Cables to a steered wheel's motor have to cross just above its turning tyre. A guard, 20 a year, must keep them off it. It hangs under a flat steel crown that turns with the wheel; the datum is the crown's underside on the steering axis. The tyre is 230 mm in diameter and 75 mm wide, and its top is 37 mm below. One cable of 12 mm and two of 5 mm come in over one side of the tyre and rise through a hole on the axis. On that side a cheek plate's weld begins 34 mm from the axis. The crown has four M5 threads, 68 mm apart along the wheel's travel and 40 mm across it. The floor is dry, with some grit.

The guard has 37 of height to share between cables and tyre. A hat section of 2 mm S235 is 26 deep, so it keeps 11 to the tyre and leaves a channel 40 wide and 24 high inside. That holds the 12 mm cable with the two thin ones stacked beside it, and gives them room to bend upward on the axis. Sheet steel also stands up to grit thrown by the tyre, which would wear a plastic clip.

It is 64 long, 32 each way from the axis, and so ends 2 short of the cheek's weld. Ears 22 wide lie flat on the crown, with four 5.5 mm holes far enough from the walls for a screw head. The ends stay open for the cables.

The blank is laser cut, bent four times at 2 inside radius, and zinc plated.

CAD program (FreeCAD, mm):

```python
"""Cable guard."""

import math

import FreeCAD as App
import Part
from FreeCAD import Vector

GUARD_Y, GUARD_W, GUARD_H, GUARD_T, GUARD_EAR, GUARD_SCREWS = (-32, 32), 40, 26, 2, 22, (68, 40)  # the cables' trough over the tyre ends short of the cheek's 10 fillet
METRIC = {3: (3.4, 0.5, 5.5, 5.5, 2.4), 4: (4.5, 0.7, 7, 7, 3.2), 5: (5.5, 0.8, 8.5, 8, 4.7), 6: (6.6, 1, 10, 10, 5.2), 8: (9, 1.25, 13, 13, 6.8),
          10: (11, 1.5, 16, 16, 8.4), 12: (13.5, 1.75, 18, 18, 10.8), 16: (17.5, 2, 24, 24, 14.8), 20: (22, 2.5, 30, 30, 18)}
CLEAR = {d: row[0] for d, row in METRIC.items()}
SIDES = (-1, 1)


def outline(points):
    """A face through (x, y) corners; a third number rounds that corner."""
    corners = [Vector(p[0], p[1], 0) for p in points]
    bends = []
    for i, (p, corner) in enumerate(zip(points, corners)):
        if len(p) > 2:
            a = (corners[i - 1] - corner).normalize()
            b = (corners[(i + 1) % len(corners)] - corner).normalize()
            half = a.getAngle(b) / 2
            start = corner + a * (p[2] / math.tan(half))
            middle = corner + (a + b).normalize() * (p[2] / math.sin(half) - p[2])
            end = corner + b * (p[2] / math.tan(half))
            bends.append((start, middle, end))
        else:
            bends.append((corner,))
    edges = []
    for bend, following in zip(bends, bends[1:] + bends[:1]):
        if len(bend) > 1:
            edges.append(Part.Arc(*bend).toShape())
        edges.append(Part.LineSegment(bend[-1], following[0]).toShape())
    return Part.Face(Part.Wire(edges))


def folded(path, t):
    """The section of a bent sheet that lies to the left of a path; a third number is the inside radius of that bend."""
    corners = [Vector(p[0], p[1], 0) for p in path]
    normals = [Vector(a.y - b.y, b.x - a.x, 0).normalize() for a, b in zip(corners, corners[1:])]
    right, left = [], []
    for p, corner, n0, n1 in zip(path, corners, [normals[0], *normals], [*normals, normals[-1]]):
        other = corner + (n0 + n1) * (t / (1 + n0.dot(n1)))
        turns_left = n0.cross(n1).z > 0
        right.append((*p[:2], *[r + t * turns_left for r in p[2:]]))
        left.append((other.x, other.y, *[r + t * (not turns_left) for r in p[2:]]))
    return outline(right + left[::-1])


def grid(size, at=(0, 0)):
    """The four corners of a hole pattern."""
    return [(at[0] + a * size[0] / 2, at[1] + b * size[1] / 2) for a in SIDES for b in SIDES]


def round_bar(d, z0, z1, points=((0, 0),)):
    """Upright cylinders."""
    return [Part.makeCylinder(d / 2, abs(z1 - z0), Vector(x, y, min(z0, z1))) for x, y in points]


path = [(GUARD_W / 2 + GUARD_T + GUARD_EAR, 0), (GUARD_W / 2, 0, GUARD_T), (GUARD_W / 2, GUARD_T - GUARD_H, GUARD_T)]
section = folded([*path, *[(-p[0], *p[1:]) for p in path[::-1]]], GUARD_T)
section.rotate(Vector(0, 0, 0), Vector(1, 0, 0), 90)
section.translate(Vector(0, GUARD_Y[1], 0))
guard = section.extrude(Vector(0, GUARD_Y[0] - GUARD_Y[1], 0))
guard = guard.cut(round_bar(CLEAR[5], -GUARD_T, 0, grid(GUARD_SCREWS)))

result = guard
Part.show(result)
```
